The floor of a plasma etcher's vacuum chamber bears the atmosphere's 0.1013 MPa over 500 x 500 mm and meets CF4 and oxygen plasma; 12 are made a year. From the chamber's centre (x right, y back), 15 mm side walls stand on it with inner faces at x ±250, a 15 mm rear wall with its inner face at y 250, and the door's flange meets its front edge at y -228. Underneath, a port ring for a rotary drive, 235 outside and 150 in the bore, sits at the centre, KF40 tubes, 44 outside and 38 inside, lead out at 200, 198 and 203, -60, and 42 mm square feet stand at x ±235, y -180 and 265; from above, three M5 studs 8 long hold a tray stand on a 300 mm circle, one of them at the back.

The floor is a 304 plate, which needs no coating against the plasma and welds to the walls. It is 530 x 493, so it runs out under the side and rear walls to their outer faces and butts against the door's flange.

As a square plate held at its edges, 15 thick, it sees 0.308 x 0.1013 x 500² / 15² = 35 MPa. Even three times that, at the rim of a port, is 105, about half of what 304 bears before it yields. At 6 thick the edges alone would see 217, beyond yield.

I mill the outline, the 150 bore and the port seats. Each KF40 tube sits in a recess 44 wide and 5 deep, which places it for welding, and a 38 bore goes on through. The three M5 holes are 10 deep. They take the 8 mm studs and leave 5 of solid steel below, so no thread can leak.

The model, in OpenSCAD:

```openscad
// Chamber floor, drawn upside down about the chamber's axis: z = 0 is the face
// toward the vacuum, z runs down and y to the front, against the chamber's y.

$fn = 192;
eps = 0.01;

// ISO 2861 flange, KF40
KF_TUBE = 44;
KF_BORE = 38;

CHAMBER_W = 500;
CHAMBER_D = 500;
WALL = 15;
FLANGE_T = 22;
PORT_BORE = 150;
STUB_SEAT = 5;

BIAS_PORT = [200, -198];
RELIEF_PORT = [203, 60];
STAND_CIRCLE = 300;
STUD_D = 5;
STUD_L = 8;

WALL_Y = [FLANGE_T - CHAMBER_D / 2, CHAMBER_D / 2];  // in the chamber's y, from the flange's back to the rear wall


module ring_of(circle, count, start = 0) {
    for (k = [0 : count - 1])
        rotate([0, 0, start + 360 * k / count])
            translate([circle / 2, 0, 0])
                children();
}

// Through bore with a seat for the stub's tube in the floor's underside
module stub_seat(port) {
    translate([port[0], port[1], 0]) {
        translate([0, 0, WALL - STUB_SEAT])
            cylinder(d = KF_TUBE, h = STUB_SEAT + eps);
        translate([0, 0, -eps])
            cylinder(d = KF_BORE, h = WALL + 2 * eps);
    }
}


difference() {
    translate([-CHAMBER_W / 2 - WALL, -WALL_Y[1] - WALL, 0])
        cube([CHAMBER_W + 2 * WALL, WALL_Y[1] - WALL_Y[0] + WALL, WALL]);

    translate([0, 0, -eps])
        cylinder(d = PORT_BORE, h = WALL + 2 * eps);

    stub_seat(BIAS_PORT);
    stub_seat(RELIEF_PORT);

    // Blind stud holes for the stand
    ring_of(STAND_CIRCLE, 3, -90)
        translate([0, 0, -eps])
            cylinder(d = STUD_D, h = STUD_L + 2 + eps);
}
```
